Two satellite antennas stand glued on the flat roof of a drone's nose, and each needs a cap against rain, sun and knocks. The antenna's base is 49.2 mm across and it rises 40 mm, slimming to 28 mm above its foot. The roof's outer edge is rounded to 8 mm, and this rounding begins 24 mm from the antenna's axis. The cap must pass satellite signals from above and from all sides, stands on the same roof, which is ASA, and has to withstand the wash of large rotors; 200 a year.

Metal or carbon would block the signal, so this has to be a plain plastic. ASA passes it, lasts in the sun and glues well to the roof. At 200 a year it is printed, without a tool.

The dome is 54 mm across at its foot and 49 mm at the top, 48 mm high, with a 2 mm wall throughout, so the signal meets the same thickness on every side. Inside the foot it clears the antenna's base by 0.4 mm, which centres it while the glue sets. Toward the roof's outer edge the foot reaches 3 mm over the rounding, and a gap of up to 0.6 mm opens under it. The glue must therefore be a gap-filling one, laid as an unbroken bead at least 1 mm high, or rain gets in there. Above the antenna 6 mm of air remains, so a knock on the cap does not reach it.

It is printed standing on its flat top. The wall then rises with a slight outward lean and needs no support, and the foot's ring, the face that is glued, comes out last and open. The top edge is rounded to 3 mm.

CAD program (CadQuery, mm):

```python
"""Antenna dome."""

import cadquery as cq

DOME_D = 54
DOME_TOP_D = 49
DOME_H = 48
DOME_WALL = 2

r, top = DOME_D / 2, DOME_TOP_D / 2

dome = (
    cq.Workplane("XZ")
    .polyline([
        (r, 0),
        (top, DOME_H),
        (0, DOME_H),
        (0, DOME_H - DOME_WALL),
        (top - DOME_WALL, DOME_H - DOME_WALL),
        (r - DOME_WALL, 0),
    ])
    .close()
    .revolve(360, (0, 0, 0), (0, 1, 0))
)

# inner corner, then outer corner
dome = dome.edges("%CIRCLE and >>Z[-2]").fillet(1)
dome = dome.edges("%CIRCLE and >Z").fillet(3)

result = dome
```
